We need the body of a 200 W cabinet heater, 20,000 a year, one each. It passes a cartridge's heat to 108 m³/h of fan air and carries the fan. From its centre, x runs across, y away from the terminals, z with the air:

- **Cartridge:** steel sheath, 9.95 x 103 mm, bore 8.6, along y from −58.2; to be held and earthed.
- **Thermal cut-out:** 4 x 7.6 x 30 mm, along y from −59.2, at x −19.7.
- **Terminal box:** 65.5 mm wide, seat at y −59.2; M3 screws at x ±26, earth screw at x −11, z 4.7.
- **Fan:** 120 mm frame at z −11, M4 on a 104.8 mm square. Touch only the frame; its hub shades the middle.
- **Rail clip:** 40.3 mm wide, central M4 reaching 7 mm in, at x ±59.5 or y 59.5; must not turn.

A 100 N hand pulls the clip screw with 100 × 151/11 = 1.4 kN. Cabinet air is damp, −40 to +70 °C. Complete heater: 0.6 kg maximum.

Heat from a 10 mm cartridge must spread over a fan-sized area without a heavy plate. Die-cast A380 gives an open grille straight from the die, which 20,000 a year pays for.

A 15.5 mm boss feeds six rings at 9 mm pitch. With washed radii totalling 316 mm, they offer 2π × 316 × 20 mm = 0.04 m², or 0.5 W/cm². A web closes the middle, downstream of the hub. Fins taper 2° both ways from mid depth to leave the die.

A cored bore needs draft and would touch the sheath unevenly, so it is reamed to 10 mm, leaving about 0.05 mm. Two stakes hold and earth the sheath. The cut-out's pocket starts 11.9 mm from the bore, in a boss joined to the rings, so it follows the casting's temperature.

The fins stop 1.8 mm short of the back; the fan's frame rests on a rim and corner pads. Ribs 40.6 mm apart stop the clip turning. The body's M4 thread sees about 1,400/(π × 4 × 7) = 16 MPa in shear.

The model, in build123d:

```python
"""Heater body."""

from math import radians, sqrt, tan
from build123d import *

SIZE = 119
DEPTH = 22
CORNER_R = 6
OUTER_DRAFT, FIN_DRAFT = 1, 2
RINGS = [12.5 + 9 * k for k in range(6)]
FIN, CREST_R, CELL_R, ROOT_R = 2, 0.8, 1.2, 0.6
SLOT_R, SLOT_END_R, RIM = 66.5, 2.2, 3
FAN_PITCH, FAN_HOLE = 104.8, 4.3  # 120 mm axial fan, M4 screws
FAN_BORE, FAN_BORE_DEPTH = 8.8, 3.5
BACK_SUNK, BACK_STEP = 1.8, 0.25  # the fins stand clear of the fan, and are thicker behind the parting
SEAM_W, SEAM_H = 0.4, 0.2  # trimmed parting line
BACK_RIM, FAN_PAD, FAN_PAD_R = 2, 11.5, 4.4  # the fan bears on this rim and four pads
SAVER_D, SAVER_DEPTH, SAVER_PITCH = 4, 12, (109.4, 89.6)  # pockets that core out the corners
BOSS_D, WEB, WEB_BLEND = 15.5, 6.5, 10
BOSS_END = SIZE / 2 - 1.5
RIB_PITCH, RIB_W, RIB_H = 42, 1.4, 0.9
CLIP_BOSS_D, GATE_FLAT = 9, RIB_PITCH - 3
FLAT_X, FLAT_W, FLAT_H = -20.2, 9.8, 12
EARTH_X, EARTH_Z, EARTH_BOSS_D, EARTH_BOSS_TOP = -11, 4.7, 6.6, -45.3
BRIDGE_H = 5
BOX_SCREW_X, BOX_BOSS_D, BOX_BOSS_TOP, BOX_BOSS_R = 26, 8, -47.8, 2.5
SEAT_W, SEAT_DEPTH = 67, 0.3  # flat seat for the terminal box
SEAT_Y = SEAT_DEPTH - SIZE / 2
BORE_D, BORE_DEPTH, BORE_DRILL, BORE_CHAMFER = 10, 103, 9.8, 0.4  # H7 seat of a 10 mm cartridge
CORED_D, CORED_DRAFT, CORED_TIP = 9.5, 0.6, 3.1  # the tip leaves a vent for the dry-fitted cartridge
STAKE_W, STAKE_IN, STAKE_OUT, STAKE_DEPTH = 2.5, 0.6, 0.7, 0.5
POCKET_X, POCKET_W, POCKET_H, POCKET_DEPTH, POCKET_DRAFT = -19.7, 5.6, 9.2, 30, 1.2  # for the cut-out
TAPS = {3: (2.5, 7.5, 9), 4: (3.3, 8.5, 10)}  # thread: tap drill, thread depth, drill depth
DRILL_POINT = 140
SHEATH_SUNK = 1
UP = (Align.CENTER, Align.CENTER, Align.MIN)
ABOVE = (Align.CENTER, Align.MIN)
SEAT = Plane((0, SEAT_Y, 0), x_dir=(1, 0, 0), z_dir=(0, -1, 0))
SEAT_TAPS = [(-BOX_SCREW_X, 0), (EARTH_X, EARTH_Z), (BOX_SCREW_X, 0)]
CLIP_SEATS = [Plane(Vector(way) * SIZE / 2, z_dir=way) for way in ((1, 0, 0), (0, 1, 0), (-1, 0, 0))]


def blind_hole(d, drill, depth, drill_depth):
    """A tapped or reamed hole below z = 0, with the drill's point under it."""
    tip = drill_depth + drill / 2 / tan(radians(DRILL_POINT / 2))
    with BuildPart(mode=Mode.PRIVATE) as hole:
        with BuildSketch(Plane.XZ):
            Polygon((0, 1), (0, -tip), (drill / 2, -drill_depth), (drill / 2, -depth), (d / 2, -depth), (d / 2, 1), align=None)
        revolve(axis=Axis.Z)
    return hole.part


def air_cells(step):
    """The mouths of the cells between rings and spokes, and of the corner slots, less `step` all round."""
    fin = FIN + 2 * step
    with BuildSketch(mode=Mode.PRIVATE) as cells:
        for r in reversed(RINGS):
            if r < RINGS[-1]:
                Circle(r + fin / 2, mode=Mode.SUBTRACT)
            if r > RINGS[0]:
                Circle(r - fin / 2)
        for angle in (45, -45):
            Rectangle(SIZE, fin, rotation=angle, mode=Mode.SUBTRACT)
        Rectangle(2 * RINGS[-2], fin, mode=Mode.SUBTRACT)
        fillet([v for v in cells.vertices() if abs(v.Y) > fin / 4], CELL_R)
        Circle(RINGS[0] - fin / 2)
    with BuildSketch(mode=Mode.PRIVATE) as slots:
        Rectangle(SIZE - 2 * (RIM + step), SIZE - 2 * (RIM + step))
        Circle(SLOT_R - step, mode=Mode.INTERSECT)
        Circle(RINGS[-1] + fin / 2, mode=Mode.SUBTRACT)
        fillet(slots.vertices(), SLOT_END_R - step)
    return cells.faces() + slots.faces()


def grille_half(sunk=0, step=0):
    """Frame, fins and cartridge boss from the parting plane to one face; the round crests lie `sunk` below it."""
    half, cells = DEPTH / 2, air_cells(step)
    face = Plane.XY.offset(half)
    with BuildPart(mode=Mode.PRIVATE) as grille:
        with BuildSketch():
            RectangleRounded(SIZE, SIZE, CORNER_R)
        extrude(amount=half, taper=OUTER_DRAFT)
        fillet(grille.edges().group_by(Axis.Z)[-1], CREST_R)
        if sunk:
            with BuildSketch(face) as hollow:
                Rectangle(SIZE - 2 * BACK_RIM, SIZE - 2 * BACK_RIM)
                with GridLocations(SIZE, SIZE, 2, 2):
                    RectangleRounded(2 * FAN_PAD, 2 * FAN_PAD, FAN_PAD_R, mode=Mode.SUBTRACT)
                fillet([v for v in hollow.vertices() if max(abs(v.X), abs(v.Y)) > RINGS[-1] - 1], CELL_R)
            extrude(amount=-sunk, mode=Mode.SUBTRACT)
            draft(grille.faces(Select.LAST).filter_by(Axis.Z, reverse=True), face, FIN_DRAFT)
        extrude(cells, half, mode=Mode.SUBTRACT)
        draft(grille.faces(Select.LAST).filter_by(Axis.Z, reverse=True), face, FIN_DRAFT)
        crests = grille.faces().filter_by(Plane.XY).sort_by(Axis.Z)[1]
        fillet(crests.inner_wires().edges(), CREST_R)
        if not sunk:
            # Web inside the second ring, and out to the third at the top and lower right
            with BuildSketch():
                Polygon((0, 0), (SIZE, SIZE), (-SIZE, SIZE), align=None)
                Circle(RINGS[1])
                Polygon((0, 0), (0, -SIZE), (SIZE, -SIZE), align=None)
                Circle(RINGS[2], mode=Mode.INTERSECT)
            extrude(amount=WEB)
            roots = grille.edges().filter_by_position(Axis.Z, WEB - 0.01, WEB + 0.01)
            fillet([e for e in roots if any(abs(v.X) > 1 for v in e.vertices())], ROOT_R)
        Cylinder(BOSS_D / 2, 2 * BOSS_END, 180, (90, 0, 0), (*ABOVE, Align.CENTER))
        fillet([e for e in grille.edges(Select.LAST).filter_by(GeomType.BSPLINE) if abs(e.center().Y) > RINGS[2]], ROOT_R)
    return grille.part


def make_casting():
    """The heater body as it leaves the die, before its holes are machined."""
    half, front, back = DEPTH / 2, grille_half(), grille_half(BACK_SUNK, BACK_STEP)
    pockets, cored = corner_pockets(), slide_forms()
    with BuildPart() as body:
        add(front)
        add(back, rotation=(180, 0, 0))
        # Blend from the cartridge boss into the web
        with BuildSketch(Plane.XZ.offset(RINGS[1] - FIN / 2)) as saddle:
            Circle(BOSS_D / 2)
            Rectangle(BOSS_D + 1, WEB, align=ABOVE)
            fillet(saddle.vertices().group_by(Axis.Y)[-1].sort_by(Axis.X)[1:3], WEB_BLEND)
        extrude(amount=-(RINGS[1] + RINGS[2] - FIN))
        # Flat boss for the cut-out, up to the third ring and along the spoke to the fourth
        left, right = FLAT_X - FLAT_W / 2, FLAT_X + FLAT_W / 2
        with BuildSketch():
            Polygon((left, -BOSS_END), (right, -BOSS_END), (right, -sqrt(RINGS[2]**2 - right**2)),
                    *[(-r / sqrt(2),) * 2 for r in RINGS[2:4]], (left, -sqrt(RINGS[3]**2 - left**2)), align=None)
        extrude(amount=FLAT_H / 2, both=True, taper=FIN_DRAFT)
        # Earth boss, bridged to its neighbours
        with BuildSketch():
            Polygon((right - 1, -BOSS_END), (0, -BOSS_END), (0, -RINGS[4]), (right - 1, -sqrt(RINGS[4]**2 - right**2)), align=None)
        extrude(amount=BRIDGE_H, taper=FIN_DRAFT)
        with BuildPart() as earth:
            with BuildSketch(Pos(EARTH_X, -BOSS_END)):
                Rectangle(EARTH_BOSS_D + 0.6, BOSS_END + EARTH_BOSS_TOP, align=ABOVE)
            extrude(amount=EARTH_Z + EARTH_BOSS_D / 2, taper=FIN_DRAFT)
            fillet(earth.edges().group_by(Axis.Z)[-1].filter_by(Axis.Y), EARTH_BOSS_D / 2)
        # Bosses for the box screws and the clip screw
        with BuildPart() as bosses:
            with BuildSketch(Plane.XZ.offset(BOSS_END)):
                with Locations((BOX_SCREW_X, 0)):
                    Circle(BOX_BOSS_D / 2)
            extrude(amount=-(BOSS_END + BOX_BOSS_TOP))
            fillet(bosses.edges().sort_by(Axis.Y)[-1], BOX_BOSS_R)
            with BuildSketch(Plane.YZ.offset(RINGS[4])):
                Circle(CLIP_BOSS_D / 2)
            extrude(amount=BOSS_END - RINGS[4])
            mirror(about=Plane.YZ)
        # Ribs that keep the clip from turning, on three edges
        with BuildSketch():
            with PolarLocations(SIZE / 2 + RIB_H, 3, angular_range=270), GridLocations(0, RIB_PITCH, 1, 2):
                Rectangle(RIB_H + 1.5, RIB_W, align=(Align.MAX, Align.CENTER))
        extrude(amount=half, both=True, taper=OUTER_DRAFT)
        # Parting line, left 0.2 mm proud; only the middle of the top edge is milled flat, with the gate
        with BuildSketch():
            RectangleRounded(SIZE + 2 * SEAM_H, SIZE + 2 * SEAM_H, CORNER_R + SEAM_H)
            RectangleRounded(SIZE - 1, SIZE - 1, CORNER_R, mode=Mode.SUBTRACT)
            Rectangle(GATE_FLAT, SIZE, align=ABOVE, mode=Mode.SUBTRACT)
        extrude(amount=SEAM_W / 2, both=True)
        # Cored and counterbored holes for the fan
        with GridLocations(FAN_PITCH, FAN_PITCH, 2, 2):
            for turn in (0, 180):
                Cone(FAN_HOLE / 2, FAN_HOLE / 2 + half * tan(radians(FIN_DRAFT)), half, align=UP, rotation=(turn, 0, 0), mode=Mode.SUBTRACT)
        with BuildSketch(Plane.YX.offset(-half)):
            with GridLocations(FAN_PITCH, FAN_PITCH, 2, 2):
                Circle(FAN_BORE / 2)
        extrude(amount=FAN_BORE_DEPTH, taper=FIN_DRAFT, mode=Mode.SUBTRACT)
        add([*pockets, cored], mode=Mode.SUBTRACT)
    return body.part


def corner_pockets():
    """Two in the back of each corner keep its walls even."""
    with BuildPart(mode=Mode.PRIVATE) as pockets:
        with BuildSketch(Plane.XY.offset(BACK_SUNK - DEPTH / 2)):
            for pitch in (SAVER_PITCH, SAVER_PITCH[::-1]):
                with GridLocations(*pitch, 2, 2):
                    Circle(SAVER_D / 2)
        extrude(amount=SAVER_DEPTH, taper=FIN_DRAFT + 1)
    return pockets.solids()


def slide_forms():
    """What the die's slide shapes: box seat, pocket and bore, whose pin is steadied through the top clip hole."""
    tip = SIZE - BORE_DEPTH + 3
    with BuildPart(mode=Mode.PRIVATE) as forms:
        with BuildSketch(SEAT):
            with Locations((POCKET_X, 0)):
                RectangleRounded(POCKET_W, POCKET_H, CELL_R)
        extrude(amount=-POCKET_DEPTH)
        draft(forms.faces().filter_by(Axis.Y, reverse=True), SEAT, -POCKET_DRAFT)
        with Locations(SEAT.reverse()):
            Cone(CORED_D / 2, CORED_D / 2 - BORE_DEPTH * tan(radians(CORED_DRAFT)), BORE_DEPTH, align=UP)
        with Locations(SEAT.reverse().offset(BORE_DEPTH)):
            Cone(CORED_TIP / 2, CORED_TIP / 2 - tip * tan(radians(POCKET_DRAFT)), tip, align=UP)
        with BuildSketch(SEAT):
            Rectangle(SEAT_W, DEPTH + 2)
        extrude(amount=1)
    return forms.part


staked = True

bore = blind_hole(BORE_D, BORE_DRILL, BORE_DEPTH, BORE_DEPTH + 1)
m3, m4 = (blind_hole(d, *TAPS[d]) for d in (3, 4))
casting = make_casting()
with BuildPart() as body:
    add(casting)
    with Locations(SEAT):
        add(bore, mode=Mode.SUBTRACT)
        CounterSinkHole(BORE_DRILL / 2, BORE_D / 2 + BORE_CHAMFER, 1, 90)
        with Locations(*SEAT_TAPS):
            add(m3, mode=Mode.SUBTRACT)
    with Locations(*CLIP_SEATS):
        add(m4, mode=Mode.SUBTRACT)
    if staked:
        # Two stakes at the bore's mouth bear on the sheath's end: they hold it and earth it
        with BuildSketch(SEAT):
            Rectangle(BORE_D + 2 * STAKE_OUT, STAKE_W)
            Circle(BORE_D / 2 - STAKE_IN, mode=Mode.SUBTRACT)
        extrude(amount=-SHEATH_SUNK)
        with Locations(SEAT):
            Box(BORE_D + 2 * STAKE_OUT, STAKE_W, 2 * STAKE_DEPTH, mode=Mode.SUBTRACT)

result = body.part
```
